A toothed belt runs inside a printer's beam, and its idler must move 3 mm along the beam to set the tension, then be locked. The beam is a channel 20 mm wide inside, open below, its ceiling 10 mm above the idler's axle and its end 7.5 mm outward of it. The idler has 15 mm flanges and a 9 mm long sleeve for an M3 screw, centred in the channel. Slots in the beam admit M3 locking screws through the rear wall, 6 mm inward of the axle and 5 below, and through the ceiling, 9.5 inward and 7.2 behind the middle. An M3 thread in the beam's end face, 12.5 above the axle, serves for adjusting. A 6 mm spring, ending 14.5 inward, pushes outward with about 40 N; in hard moves the belt pulls back with 120 N. The yearly number is 200,000.

The belt fills the middle of the channel, so the slide lies flat against the rear wall: a plate 5.1 mm thick and 29 mm long that guides itself between wall and ceiling. It has holes in three directions and a lug at its end, which suits a small die casting in A380.

The idler's screw threads right through the plate, and a 6 mm boss keeps the wheel off it. With the belt only 4.5 mm from the boss's face, 120 N bends the screw by 0.54 N m.

At the inner end the plate turns across the channel as a nose, with a 6.3 mm seat, 2 mm deep, that centres the spring on the belt's line. At the outer end a 3 mm lug stands 2 mm clear of the beam. A screw through it into the beam draws the slide in against the spring, which slackens the belt for fitting. Rear and top locking screws then clamp the slide on two faces.

The part in CadQuery (millimetres):

```python
"""Idler slide."""

import cadquery as cq

RIB_DRAFT = 1
CAST_DRAFT = 1.5
M3_PASS = 3.4
PITCHES = {2: 0.4, 2.5: 0.45, 3: 0.5}
BEAM_INSIDE, BEAM_CEILING = 10, 10
IDLER_X, IDLER_HALF = -188.5, 4.5
TOP_LOCK = (-179, 7.2)
REAR_LOCK = (-182.5, -5)
SLIDE_LUG, CENTRE_SCREW_Z = (-201, -198), 12.5
TENSION_SPRING = -174, -156  # its two ends
POINT = 0.3  # height of a drill's point, in diameters

end, lug = (x - IDLER_X for x in SLIDE_LUG)
nose = TENSION_SPRING[0] + 2 - IDLER_X


def rect(a0, a1, b0, b1, radius, corners=None):
    """A rectangle with the selected corners rounded, or all of them."""
    points = [(a0, b0), (a1, b0), (a1, b1), (a0, b1), (a0, b0)]
    return cq.Sketch().polygon(points).vertices(corners).fillet(radius)


def pad(sketch, start, end, draft):
    """A sketch in x and z drawn along y, narrowing from start to end by the draft."""
    return cq.Workplane("XZ", origin=(0, start, 0)).placeSketch(sketch).extrude(start - end, taper=draft)


def idler_slide_casting():
    """Drawn about the idler's axle."""
    face = IDLER_HALF + 0.4
    plate = rect(end, nose, -8.5, BEAM_CEILING, 1, "not (<X and >Y)")
    upright = rect(end, lug, 0, 16, 1, ">Y")
    return (
        pad(plate, BEAM_INSIDE, face, RIB_DRAFT)
        .union(pad(upright, BEAM_INSIDE, face, RIB_DRAFT))
        .union(pad(rect(end + 0.1, lug - 0.1, 8.5, 15.9, 0.9), face, -4, RIB_DRAFT))
        .union(pad(rect(nose - 5.5, nose - 0.1, -4.2, 4.2, 1), face, -4.2, RIB_DRAFT))
        .union(pad(cq.Sketch().circle(6 / 2), face, IDLER_HALF, CAST_DRAFT))
    )


spring_seat = cq.Workplane("YZ", origin=(nose, 0, 0)).circle(6.3 / 2).extrude(-2)

# the axle's and the rear lock's threads go right through
face_taps = (
    cq.Workplane("XZ", origin=(0, BEAM_INSIDE, 0))
    .pushPoints([(0, 0), (REAR_LOCK[0] - IDLER_X, REAR_LOCK[1])])
    .circle(3 / 2)
    .extrude(6.2)
)

# the top lock's thread is blind, with its tap drill going deeper
tap_drill = 3 - PITCHES[3]
drill_depth = 6 + 2 * PITCHES[3]
top_tap = (
    cq.Workplane("XZ", origin=(TOP_LOCK[0] - IDLER_X, TOP_LOCK[1], BEAM_CEILING))
    .polyline([
        (0, 0.5),
        (3 / 2, 0.5),
        (3 / 2, -6),
        (tap_drill / 2, -6),
        (tap_drill / 2, -drill_depth),
        (0, -drill_depth - POINT * tap_drill),
    ])
    .close()
    .revolve(360, (0, 0), (0, 1))
)

centre_screw = cq.Workplane("YZ", origin=(end, 0, CENTRE_SCREW_Z)).circle(M3_PASS / 2).extrude(3.2)

result = (
    idler_slide_casting()
    .cut(spring_seat)
    .cut(face_taps)
    .cut(top_tap)
    .cut(centre_screw)
)
```
